- A distance ring on the elbow and wrist shafts of a robot arm. A rubber shaft seal rubs on it and keeps dust out of the taper roller bearing behind.
- Shaft: Ø35, pushed through by hand.
- Along the shaft, from the forearm's face at 0: the seal's lip touches at 8 mm, and the bearing's inner ring starts at 10.
- Seal: 47 × 62 × 6. It is already in place when the ring is pushed in, with the forearm's end first.
- A locknut clamps ring and bearing together.
- The shaft swings to and fro through up to 125°, at up to 384°/s.
- Each arm has four, so 800 a year.

Swinging to and fro, the lip always rubs the same narrow band and drags dust with it. The ring is therefore 42CrMo4, turned, hardened and then ground; it is a small piece to change if it does wear, and the shaft stays untouched. The outside is ground without feed marks, to Ra 0.2 to 0.8 µm, because a rougher band would wear the lip. The bore is ground too, because hardening can take up its 0.03 mm of play.

Its outside is the seal's 47 mm and its length the 10 mm between forearm and bearing. The bore is 35.03 mm, a hand fit on the shaft. The end faces carry the nut's clamp force on rings 3.7 mm wide at the forearm and 5 mm at the bearing.

The lead-in is the one real choice. The ring has to pass through a seal that is already fitted, so its first end tapers by 1.75 mm in radius over 4 mm. It starts at 43.5 mm, well inside the lip, and opens it gently. The lip then runs 4 mm beyond the taper, on the full diameter. The other end has only a 0.5 mm chamfer.

The part in build123d (millimetres):

```python
"""Seal ring."""

from build123d import *

SLIP = 0.03  # added to the bore, so that ring and shaft go together by hand
BREAK = 0.5  # lead-in on turned edges and bores, and the chamfer on cut edges that a hand meets
PIVOT_BEARING = (35, 62, 18)
PIVOT_SEAL = (47, 62, 6)
SEAL_RING_L = 10
SEAL_RING_STEPS = (0, [(PIVOT_SEAL[0], SEAL_RING_L, (1.75, 4), None)], [(PIVOT_BEARING[0] + SLIP, SEAL_RING_L)])


def lathe_face(corners):
    """A half section for revolve, from corners (radius, z) or (radius, z, rounding)."""
    with BuildSketch(Plane.XZ) as section:
        Polygon(*[c[:2] for c in corners], align=None)
        for r, z, radius in (c for c in corners if len(c) > 2):
            fillet(section.vertices().sort_by_distance((r, z, 0))[0], radius)
    return section.sketch


def contour(start, steps, way):
    """The corners (radius, z) of an outside (way 1) or a bore (way -1), with a lead-in on each edge that stands out."""
    corners, z = [], start
    for k, (d, end, *leads) in enumerate(steps):
        r, (first, last) = d / 2, (lead or (BREAK, BREAK) for lead in leads or (None, None))
        proud = [d > 0 and (j in (-1, len(steps)) or way * (d - steps[j][0]) > 2 * BREAK) for j in (k - 1, k + 1)]
        corners += [(r - way * first[0], z), (r, z + first[1])] if proud[0] else [(r, z)]
        corners += [(r, end - last[1]), (r - way * last[0], end)] if proud[1] else [(r, end)]
        z = end
    return corners


def half_section(start, outside, inside):
    bore = contour(start, inside or [(0, outside[-1][1])], -1)
    corners = contour(start, outside, 1) + bore[::-1]
    return lathe_face(corners)


steps = SEAL_RING_STEPS

with BuildPart() as piece:
    revolve(half_section(*steps), Axis.Z)

result = piece.part
```
